Eight cables leave the top of a robot's turntable through a slit rubber insert. Something must squeeze that insert so that it seals round them.

The turntable's top face is the datum. A cup 68 mm across and 8 mm deep is sunk in it. The insert is 69 mm across and 9.6 mm high when free, and must end up flush with the face. Its cable holes lie within a 55 mm circle. Three M4 threads, 7 mm deep, are evenly spaced on an 80 mm circle. The milled face is 91 mm across, and the casting beyond it is rough.

Grinding dust and coolant spray land here. The cables are already in place when the part is tightened, and they pull sideways as the arm moves. We need 300 a year.

A flat ring is enough, because the cup's depth sets the squeeze. Once the ring touches the iron, the insert is pressed from 9.6 to 8 mm and can't be overtightened.

The 58 mm bore clears the 55 mm cable circle and still covers a band 5 mm wide round the insert's rim. The outside is 90 mm, which keeps the ring on the milled face. Three 4.5 mm holes on the 80 mm circle take M4 screws.

I cut it by laser from 2.5 mm S235 sheet. Tumbling takes the burr off the bore where cables may rub, and paint protects it from coolant. The screws are 69 mm apart in a straight line, so the first assembly should be checked for bowing between them.

The ring is closed, so it must be threaded over the harness before the cables are connected.

The model, in CadQuery:

```python
"""Crown ring."""

import cadquery as cq

CLEARANCE = {3: 3.4, 4: 4.5, 5: 5.5, 6: 6.6, 8: 9, 10: 11, 12: 13.5}
COVER_T = 2.5
CROWN_WAY = 58
CROWN_RING_D, CROWN_CIRCLE = 90, 80  # the ring's outside and the circle of its screws

result = (
    cq.Workplane("XY")
    .circle(CROWN_RING_D / 2)
    .circle(CROWN_WAY / 2)
    .polarArray(CROWN_CIRCLE / 2, 90, 360, 3)
    .circle(CLEARANCE[4] / 2)
    .extrude(COVER_T)
)
```
